Two hard plastic saddles are strapped on a patient's forearm, over a knitted sleeve. Each needs a lining where its crown presses on the arm.

The crown is part of a cylinder with an inside radius of 33 mm. It is continuous for 43 degrees to each side of the top; beyond that the saddle's waist is cut away. One saddle is 56 mm long and the other 50 mm, and the same lining should suit both.

Cables draw the more heavily loaded saddle along the arm with up to 105 N, part of which goes through the lining. It has to spread the pressure and grip the sleeve, yet a thick lining would let the saddle wander, so stay under 3 mm. It will meet sweat and be worn for an hour at a time. Twenty a year.

Closed-cell EVA foam is soft, grips knitted cloth and stands sweat. Neoprene and PVC foam would do so too, but they give off hydrogen chloride under a laser. It is cut flat by laser and laid into the curve, so the pad is a plain rectangle and needs no mould.

A thickness of 2 mm cushions the crown without adding much movement between saddle and arm.

Along the arm the pad measures 42 mm. That leaves 4 mm free at each end of the shorter saddle and 7 mm at the longer, so one size serves both and no foam hangs over an edge where it could peel.

Round the arm it covers 36 degrees to each side of the top, about 40 mm in all, and stops short of the cut-away waist.

It is glued over its whole face. If it carried all of the 105 N, the shear would be 105 / (42 x 40) = 0.06 MPa.

CAD program (CadQuery, mm):

```python
"""Saddle pad, bent as it lies in the saddle. The origin is in the middle of one end, not at the crown's top: from there the pad runs along x round the arm and curves down. y lies along the arm."""

import math
import cadquery as cq

SADDLE_R = 33
PAD, SADDLE_PAD_L, SADDLE_PAD_ANGLE = 2, 42, 36  # foam


def polar(r, angle):
    """A point at r from the origin, angle degrees from the second axis toward the first."""
    return r * math.sin(math.radians(angle)), r * math.cos(math.radians(angle))


r = SADDLE_R - PAD / 2
run = math.sqrt((r + 0.1) ** 2 - r**2)  # the straight bit at each end
bend = 2 * (SADDLE_PAD_ANGLE - math.degrees(math.atan2(run, r)))


def on_pad(radius, angle, along=0):
    """A point of the side view, at this radius and angle of the bend, and so far along the tangent there."""
    x, z = polar(radius, angle)
    dx, dz = polar(along, angle + 90)
    return run + x + dx, z + dz - r


inner, outer = SADDLE_R - PAD, SADDLE_R

result = (
    cq.Workplane("XZ")
    .moveTo(0, PAD / 2)
    .lineTo(*on_pad(outer, 0))
    .threePointArc(on_pad(outer, bend / 2), on_pad(outer, bend))
    .lineTo(*on_pad(outer, bend, run))
    .lineTo(*on_pad(inner, bend, run))
    .lineTo(*on_pad(inner, bend))
    .threePointArc(on_pad(inner, bend / 2), on_pad(inner, 0))
    .lineTo(0, -PAD / 2)
    .close()
    .extrude(SADDLE_PAD_L / 2, both=True)
)
```
